If a prosthetic ankle runs out of energy, the wearer must free its lock by hand. This part carries the pull from a knob outside to two lock pawls inside.

Take the outer face of the rear wall as zero, positive inward, on the axis of a 4.2 mm hole. The wall is 5 mm thick. Each pawl has an upright finger whose front face lies at 10.7 and whose top ends 2.3 mm below the axis. The fingers stand side by side and meet 1 mm to one side of the axis. Both must be drawn back by 2.7 mm, and must not be touched at rest. In front of them the pawls have a shoulder 5.3 mm below the axis, and a moving plunger comes as near as 14.5.

The knob is a bought M3 thumb nut, 7.5 mm high with a 6 mm collar. The pull is about 7 N; allow for a 100 N tug. Rain and mud get in. 200 a year, fitted from inside.

One turned pin does it all, in one chucking from 303 stainless, which cuts freely and stands the wet.

A flange on the inner end hooks both fingers. It is 9 mm across: wide enough to catch both, and 0.8 mm clear of the shoulder below. Its rear face sits at 11.2, so 0.5 mm of idle travel keeps it off the fingers at rest. It is 1.2 mm thick and ends at 12.4, clear of the plunger.

The 4 mm stem runs in the wall's hole with 0.2 mm of play and passes 0.3 mm over the fingers' tops. It ends in a shoulder level with the wall's outer face. The nut tightens against this shoulder, and its collar rests on the wall without clamping.

The M3 end is 7 mm long, of which the last 1.5 mm before the shoulder is a relief of 2.2 mm diameter. That is the thinnest section: a 100 N tug gives 100 / 3.8 = 26 MPa. The inner end bears more, because the drawn fingers lean back and press on the flange's lower edge, 4.5 mm off the axis. This bends the 4 mm stem with 450 N mm: 450 / 6.28 + 100 / 12.6 = 80 MPa. The flange's root, 2.5 mm in from that edge, takes 250 N mm; over a chord 8 mm wide and 1.2 mm thick that is 250 / 1.92 = 130 MPa. 303 yields at about 190 MPa, so all three hold, the flange with the least to spare.

The model, in CadQuery:

```python
"""Release stem. Pulled by its knob, it lifts both pawls without current, so that the unloaded foot can be set by hand."""

import math
import cadquery as cq

LEAD_IN = 0.3  # chamfer on the thread's end
DEPTH = 68
FRONT = DEPTH / 2
PAWL_ANGLE = 86.5
PAWL_R = 43.25
PAWL_ARM = 25
HORN_BACK = (-1, 15)
STEM_D = 4
STEM_FLANGE = 9
STEM_FLANGE_T = 1.2
STEM_IDLE = 0.5
STEM_THREAD = 3
STEM_THREAD_L = 7
STEM_RELIEF = (2.2, 1.5)


def polar(radius, angle):
    return radius * math.cos(math.radians(angle)), radius * math.sin(math.radians(angle))


def turned(point, angle):
    return polar(math.hypot(*point), math.degrees(math.atan2(point[1], point[0])) + angle)


PIVOT = turned((PAWL_R, PAWL_ARM), PAWL_ANGLE)


def revolved(profile):
    """A solid turned about Z from (radius, z) corners."""
    return cq.Workplane("XZ").polyline(profile).close().revolve(360, (0, 0, 0), (0, 1, 0))


def stem_profile():
    """From the thread's end to the flange, which stands in front of both pawls' fingers. The shoulder lies on z = 0, level with the rear wall."""
    crest, (relief, relief_l), flange = STEM_THREAD / 2, STEM_RELIEF, round(FRONT + PIVOT[0] + HORN_BACK[0] + STEM_IDLE, 1)
    return [(crest - LEAD_IN, -STEM_THREAD_L), (crest, LEAD_IN - STEM_THREAD_L), (crest, -relief_l), (relief / 2, -relief_l), (relief / 2, 0), (STEM_D / 2, 0), (STEM_D / 2, flange),
            (STEM_FLANGE / 2, flange), (STEM_FLANGE / 2, flange + STEM_FLANGE_T)]


profile = stem_profile()

result = revolved([(0, profile[0][1]), *profile, (0, profile[-1][1])])
```
